One thumb must free all four folding arms of a quadcopter at once, and a spring must lock them again, open or folded. The hub's deck is the datum: a 10 mm spigot, 8 mm high, stands at its centre, and the arms' tails, 12 mm wide, lie on 45° and every 90° with their tops at 7 mm when open, and stand upright with their inner faces 25.4 mm from the axis when folded; the forks round them, 17 mm wide, have a window in one cheek from 6.9 to 11.9 mm up, between radius 18.3 and 25.5. A thumb knob on an M3 screw sits at 79.5°, 4.5 mm up, from radius 25.2 outward, and travels 12°; a spring 4.5 mm across and 10 mm long presses along the tangent at 277°, radius 22.3, 4 mm up, with 3 N locked and 7 N drawn. Before spring and arms go in, the part is dropped between the forks, turned 18.5° from locked the way the knob draws it. A hard landing pushes each tail upward with about 280 N. Used outdoors; 300 a year.

Since all four arms move together, one rotor carries four bolts. They are 4.5 mm thick, pass through the fork windows and stand 3 mm over the open tails with 0.2 mm of play. A hard landing shears them at 280 / (4.5 x 6.6) = 9 MPa, still to be tested. A 0.8 mm lead-in helps them over a tail that isn't quite home.

The bolts overhang and are bent in two directions, so the part is sintered in PA12, which needs no supports.

Knob and spring act on opposite posts, and any twist between them is lost at the far bolts. The hub is therefore 19 mm across, with a wall of 4.3 mm round the spigot, and the spokes are 4 x 8 mm. The drawn spring bends its spoke at the hub with 7 N x 12.8 mm, only about 4 MPa, so stiffness sets the size. The spokes sit 0.3 mm off centre, which centres their whole swing, the 18.5° for fitting, between the forks. A small spigot keeps the spring in place, and a boss takes the knob's insert.

CAD program (FreeCAD, mm):

```python
"""Arm lock. As it stands locked, with the deck at z = 104.5. Pushing its knob turns it, and draws the four bolts aside"""

import math
import FreeCAD as App
import Part
from FreeCAD import Vector

PLAY = 0.2  # a side, between printed pieces
SEAM = 0.3
ARM_ANGLES = (45, 135, 225, 315)
HINGE_Z = 108
ARM_W = 12
ARM_UNDER = 3.5
LOCK_PIVOT_D, LOCK_HUB_D, SPOKE_W, SPOKE_H = 10, 19, 4, 8  # hub and spokes carry the knob's torque across to the spring
SPOKE_OFFSET = 0.3  # centres each spoke's swing of 18.5 degrees, for fitting, between two forks
POST_AT, POST_ARC = 34.5, 13  # degrees from each arm
BOLT_R, BOLT_OUTER_R, BOLT_T, BOLT_OVERLAP, BOLT_LEAD_IN = 18.6, 25.2, 4.5, 3, 0.8
BOLT_Z = HINGE_Z + ARM_UNDER + PLAY
KNOB_ANGLE = ARM_ANGLES[0] + POST_AT
KNOB_Z = 109
KNOB_BOSS_D = 7
SPRING_ANGLE, SPRING_R, SPRING_Z = ARM_ANGLES[2] + 52, 22.3, 108.5
SPRING_D = 4.5
SPRING_L = 10
SPIGOT_D, SPIGOT_L = 3.2, 1
DECK_TOP = HINGE_Z - ARM_UNDER
INSERT_L = 4
M3_INSERT_D = 4
Z = Vector(0, 0, 1)


def polar(r, angle, z=0):
    return Vector(r * math.cos(math.radians(angle)), r * math.sin(math.radians(angle)), z)


def prism(points, along):
    return Part.Face(Part.makePolygon(points + points[:1])).extrude(along)


def sector(r0, r1, start, arc, z, height):
    end = start + arc
    wire = Part.Wire([
        Part.makeCircle(r1, Vector(0, 0, z), Z, start, end),
        Part.makeLine(polar(r1, end, z), polar(r0, end, z)),
        Part.makeCircle(r0, Vector(0, 0, z), Z, start, end),
        Part.makeLine(polar(r0, start, z), polar(r1, start, z)),
    ])
    return Part.Face(wire).extrude(Z * height)


def spring_seat(side):
    """Where an end of the lock's spring bears, looking at the spring: 1 on the quadcopter's hub, -1 on the lock."""
    along = polar(side, SPRING_ANGLE + 90)
    return polar(SPRING_R, SPRING_ANGLE, SPRING_Z) + along * (SPRING_L / 2), along * -1


tip, top = ARM_W / 2 - BOLT_OVERLAP, BOLT_Z + BOLT_T

# Bolt of an arm along x, with a lead-in toward the open tail below and the folded tail outside
bolt = sector(BOLT_R, BOLT_OUTER_R, 0, POST_AT, BOLT_Z, BOLT_T)
bolt = bolt.cut(prism([
    Vector(BOLT_OUTER_R - BOLT_LEAD_IN - tip, 0, BOLT_Z),
    Vector(BOLT_OUTER_R + BOLT_LEAD_IN, 0, BOLT_Z),
    Vector(BOLT_OUTER_R + BOLT_LEAD_IN, tip + 2 * BOLT_LEAD_IN, BOLT_Z),
], Z * BOLT_T))
bolt = bolt.cut(prism([
    Vector(BOLT_R - 1, -1, BOLT_Z),
    Vector(BOLT_R - 1, tip + BOLT_LEAD_IN, BOLT_Z),
    Vector(BOLT_R - 1, tip, BOLT_Z + BOLT_LEAD_IN),
    Vector(BOLT_R - 1, tip, top),
    Vector(BOLT_R - 1, -1, top),
], Vector(BOLT_OUTER_R, 0, 0)))

# Posts, spokes and hub
post = sector(BOLT_R, BOLT_OUTER_R, POST_AT - POST_ARC / 2, POST_ARC, DECK_TOP, top - DECK_TOP)
spoke = Part.makeBox(BOLT_R + 1, SPOKE_W, SPOKE_H, Vector(0, SPOKE_OFFSET - SPOKE_W / 2, DECK_TOP))
hub = Part.makeCylinder(LOCK_HUB_D / 2, SPOKE_H, Vector(0, 0, DECK_TOP))
pieces = []
for a in ARM_ANGLES:
    pieces.append(bolt.rotated(Vector(), Z, a))
    pieces.append(post.rotated(Vector(), Z, a))
    pieces.append(spoke.rotated(Vector(), Z, a + POST_AT))
lock = hub.multiFuse(pieces)
lock = lock.cut(Part.makeCylinder(LOCK_PIVOT_D / 2 + PLAY, SPOKE_H, Vector(0, 0, DECK_TOP))).removeSplitter()

# The post at 79.5 degrees takes the knob's insert, the opposite one the spring
knob, inward = polar(BOLT_OUTER_R, KNOB_ANGLE, KNOB_Z), polar(-1, KNOB_ANGLE)
sink_r = M3_INSERT_D / 2 + SEAM
lock = lock.fuse(Part.makeCylinder(KNOB_BOSS_D / 2, INSERT_L + 0.5, knob, inward)).removeSplitter()
hole = Part.makeCylinder(M3_INSERT_D / 2, INSERT_L + 0.5, knob, inward)
lock = lock.cut(hole.fuse(Part.makeCone(sink_r, 0, sink_r, knob, inward)))

seat, toward = spring_seat(-1)
lock = lock.fuse(Part.makeCylinder(SPRING_D / 2 + SEAM, 1.5, seat, toward * -1)).removeSplitter()
lock = lock.cut(Part.makeCylinder(SPRING_D / 2 + SEAM, SPRING_L, seat, toward))
lock = lock.fuse(Part.makeCone(SPIGOT_D / 2, SPIGOT_D / 2 - SEAM, SPIGOT_L, seat, toward))

result = lock.removeSplitter()
Part.show(result)
```
